An upright idler shaft in a robot arm needs a bearing housing that can be shifted to tighten a belt. Datum: the shaft's axis, and the top of the arm's pads as z = 0.

The pads start 48 mm either side of the axis and have M5 threads at x = -10 and 22, y = ±55. Walls stand at y = ±64. Two bearings, 12 x 32 x 10 mm, sit 8 mm apart, the lower one from z = 2, with a loose 8 mm spacer ring between their outer rings; these must be held both ways. A Ø17 shaft collar comes up from below.

A bell-shaped pulley turns over the housing: Ø45 inside, lower edge at z = 9, ceiling at z = 38. The belt pulls about 560 N toward -x at z = -14. The housing must move 4 mm each way in x and be pushed toward +x, against the belt's pull; two fixed faces to push from stand at x = -46, beyond y = ±47.

400 a year.

Both bearings must line up, so they share one Ø32 bore, cut in a single set-up from solid 6061-T6. A casting would need the same milling and a pattern as well.

The housing is a plate with a round boss. The plate is 66 x 122 mm and 8 mm thick, which leaves 1 mm under the turning pulley. The boss is Ø42 and 34 mm high, with 1.5 mm all round inside the bell and 4 mm above.

Below, a 2 mm lip with a Ø27 hole holds the lower bearing and lets the shaft's collar through. The stack of 10 + 8 + 10 mm ends at z = 30, where a 1.3 mm groove takes a circlip.

Four 5.5 mm slots give ±4 mm of travel over the M5 threads. Two M4 threads, 13 mm deep, enter the front edge at y = ±54. Bolts there press on the fixed faces and push the carrier back against the belt's pull.

CAD program (CadQuery, mm):

```python
"""Idler carrier."""

import cadquery as cq

PITCH = {3: 0.5, 4: 0.7, 5: 0.8, 6: 1, 8: 1.25, 10: 1.5, 24: 1.5, 32: 1.5}
TAP_DRILL = {3: 2.5, 4: 3.3, 5: 4.2, 6: 5, 8: 6.8, 10: 8.5, 24: 22.5, 32: 30.5}
CLEARANCE = {3: 3.4, 4: 4.5, 5: 5.5, 6: 6.6, 8: 9}
DRILL_POINT = 0.3  # length of a 118 degree point, times the diameter
LEAD_IN = 0.5


def both_sides(*points):
    """Each point and its twin across the middle plane."""
    return [(x, side * y) for x, y in points for side in (-1, 1)]


CARRIER_Z, CARRIER_Y, CARRIER_DX = 34, 55, (-10, 22)
CARRIER_TRAVEL = 4  # each way, for belt tension; lets the roll belt pass over its pulley's tips
BEARING = (12, 32, 10)  # 6201
SPACER_L = 8
CARRIER_X, CARRIER_HALF, CARRIER_T, CARRIER_BOSS_D, CARRIER_H, CARRIER_LIP = (-35, 31), 61, 8, 42, 34, (27, 2)
JACK_Y = 54
JACK_DEPTH = 13
CIRCLIP = (33.7, 1.3)


def drill_depth(size, depth):
    return depth + 2.5 * PITCH[size]


def tapped_hole(origin, size, depth):
    """The cutter of a tapped hole that runs from origin along +x."""
    core, deep = TAP_DRILL[size], drill_depth(size, depth)
    return (
        cq.Workplane("XY", origin=origin)
        .polyline([
            (0, 0),
            (0, size / 2),
            (depth, size / 2),
            (depth, core / 2),
            (deep, core / 2),
            (deep + DRILL_POINT * core, 0),
        ])
        .close()
        .revolve(360, (0, 0, 0), (1, 0, 0))
    )


CARRIER_SCREWS = both_sides(*[(dx, CARRIER_Y) for dx in CARRIER_DX])
BEARINGS_Z = [CARRIER_Z + CARRIER_LIP[1] + k * (BEARING[2] + SPACER_L) for k in (0, 1)]

groove = BEARINGS_Z[1] + BEARING[2] - CARRIER_Z

# plate and boss
part = (
    cq.Workplane("XY")
    .center(sum(CARRIER_X) / 2, 0)
    .rect(CARRIER_X[1] - CARRIER_X[0], 2 * CARRIER_HALF)
    .extrude(CARRIER_T)
    .edges("|Z")
    .fillet(2)
    .union(cq.Workplane("XY").circle(CARRIER_BOSS_D / 2).extrude(CARRIER_H))
)

for side in (-1, 1):
    part = part.cut(tapped_hole((CARRIER_X[0], side * JACK_Y, CARRIER_T / 2), 4, JACK_DEPTH))

# bearing seat with its lip, circlip groove and lead-in
bore = (
    cq.Workplane("XZ")
    .polyline([
        (0, 0),
        (CARRIER_LIP[0] / 2, 0),
        (CARRIER_LIP[0] / 2, CARRIER_LIP[1]),
        (BEARING[1] / 2, CARRIER_LIP[1]),
        (BEARING[1] / 2, groove),
        (CIRCLIP[0] / 2, groove),
        (CIRCLIP[0] / 2, groove + CIRCLIP[1]),
        (BEARING[1] / 2, groove + CIRCLIP[1]),
        (BEARING[1] / 2, CARRIER_H - LEAD_IN),
        (BEARING[1] / 2 + LEAD_IN, CARRIER_H),
        (0, CARRIER_H),
    ])
    .close()
    .revolve(360, (0, 0, 0), (0, 1, 0))
)

tension_slots = (
    cq.Workplane("XY")
    .pushPoints(CARRIER_SCREWS)
    .slot2D(2 * CARRIER_TRAVEL + CLEARANCE[5], CLEARANCE[5])
    .extrude(CARRIER_T)
)

result = part.cut(bore).cut(tension_slots)
```
